Three uprights form a guard at the front of a small unmanned carrier. One rung ties them together partway up, so that a push on one is shared by the others. 100 a year.

- The uprights are 25 mm square, with centres 265 mm to each side of the middle one.
- It joins them 410 mm up along them from the centreline of the guard's lower bar, and must not stand ahead of their front faces.
- Nothing may stick out sideways more than 5 mm past the outer uprights, where it would catch on branches.
- A person may push with 400 N midway between two uprights.
- The guard stands in rain and is painted after joining.

A single straight piece across all three rear faces needs no fitted joints, where two short pieces between the uprights would need four. Its length follows from the outer edges of the uprights: 2 x 265 + 25 = 555 mm, so the ends finish flush.

The load is light. Between two uprights, 400 N x 0.265 m / 4 = 26.5 N m. Square tube of 20 x 20 x 1.5 mm has a modulus of about 595 mm³, which gives 45 MPa in S235. Larger tube would only add weight high up and far forward.

It is sawn square and welded to each upright. The ends stay open after welding, so the tube needs no vent hole and can be closed with push-in plugs after painting.

The model, in OpenSCAD:

```openscad
// Far rung. Own z runs along the tube, across the guard; the origin lies in the tube's middle, not on the lower bar.

$fn = 96;

POST = 25;
LIGHT = 20;
TUBE_WALL = 1.5;
TUBE_INSIDE_R = 1;
FAR_X = [-265, 0, 265];
FAR_RUNG_L = FAR_X[2] - FAR_X[0] + POST;

module rounded_square(side, r) {
    offset(r = r)
        square(side - 2 * r, center = true);
}

// Section of stock tube.
module square_tube(side, wall) {
    difference() {
        rounded_square(side, TUBE_INSIDE_R + wall);
        rounded_square(side - 2 * wall, TUBE_INSIDE_R);
    }
}

linear_extrude(height = FAR_RUNG_L, center = true)
    square_tube(LIGHT, TUBE_WALL);
```
